Low on the front of an outdoor robot, a plastic neck comes down over the steering gear. Branches and stones strike the neck and the gap beneath it at walking pace. A shield is needed in front.

- The neck has two flat faces that meet in a crease, which leans 16° forward at the top, and are turned 33.2° to each other.
- Each face has two M5 threads, 23.8 and 73.8 mm from the crease, on a line square to it that starts 40 mm up the crease from the neck's lower edge. The edge is level and falls away from this line, so the threads lie 42 and 46 mm from it, measured on the face.
- Spacers hold the shield 20 mm off the faces.
- It should cover at least 90 mm to each side, and reach at least 25 mm below the neck's edge in the middle.
- The nose overhangs 100 mm above that edge.
- It has to come off from the front when the steering motor is changed.
- 100 a year.

Following the neck's two faces makes the shield a shallow V. One fold of 33.2° does this, and stiffens thin sheet against a knock from ahead.

It is 5052-H32 aluminium, 2.28 mm thick, which folds without cracking and doesn't rust where stones chip the coating. The flat blank is 216 mm wide and 118 high. Measured as the threads are, it reaches 32 mm below the neck's edge at the middle, and up to 90 above it on each wing, short of the nose. The lower edge rises toward the sides.

Four 5.5 mm holes take M5 screws from the front, so the shield lifts off without reaching behind it. The outer corners are rounded by 3 mm. Laser cutting and a single bend suit 100 a year, and powder coating finishes it.

The model, in FreeCAD:

```python
"""Guard shield. Its right wing lies flat, with its back at z = 0; x starts in the middle of the bend, and y runs up the crease from the neck's lower edge.
NECK alone is in the robot's frame: x to its left, y rearward, z up from the floor."""

import math
import FreeCAD as App
import Part
from FreeCAD import Vector

THIN = 2.28
BEND_R, BEND_K = 3.2, 0.43
NECK = [(0, -174, 460), (122, -142, 480), (0, -140, 345)]
SHIELD = [(3, -32), (98, 8), (108, 58), (58, 86), (3, 62)]  # left half, from the neck's lower edge
SHIELD_SCREWS = [(30, 40), (80, 40)]


def both(points):
    """The points of the left half and their mirror images, in order round the outline."""
    return points + [(-x, y) for x, y in reversed(points)]


def allowance(angle, thickness):
    return math.radians(abs(angle)) * (BEND_R + BEND_K * thickness)


a, b, c = (Vector(*p) for p in NECK)
normal = (c - a).cross(b - a).normalize()
SHIELD_FOLD = 2 * math.degrees(math.asin(normal.x))


def shield_blank():
    corners = [Vector(x, y, 0) for x, y in both(SHIELD)]
    blank = Part.Face(Part.makePolygon(corners + corners[:1])).extrude(Vector(0, 0, THIN))
    upright = [e for e in blank.Edges
               if abs(e.CenterOfMass.z - THIN / 2) < 0.001 and abs(e.CenterOfMass.x) > 10]
    blank = blank.makeFillet(3, upright)
    screws = [Part.makeCylinder(5.5 / 2, THIN + 2, Vector(x, y, -1)) for x, y in both(SHIELD_SCREWS)]
    return blank.cut(screws)


sheet = shield_blank()
zone = allowance(SHIELD_FOLD, THIN)
base = sheet.common(Part.makeBox(200, 200, 20, Vector(-zone / 2 - 200, -100, -10)))
wing = sheet.common(Part.makeBox(200, 200, 20, Vector(zone / 2, -100, -10)))

hinge, along = Vector(-zone / 2, 0, -BEND_R), Vector(0, 1, 0)
end = max(base.Faces, key=lambda f: f.CenterOfMass.x)
knee = end.revolve(hinge, along, SHIELD_FOLD)
wing = wing.translated(Vector(-zone, 0, 0)).rotated(hinge, along, SHIELD_FOLD)

result = base.multiFuse([knee, wing]).removeSplitter()
Part.show(result)
```
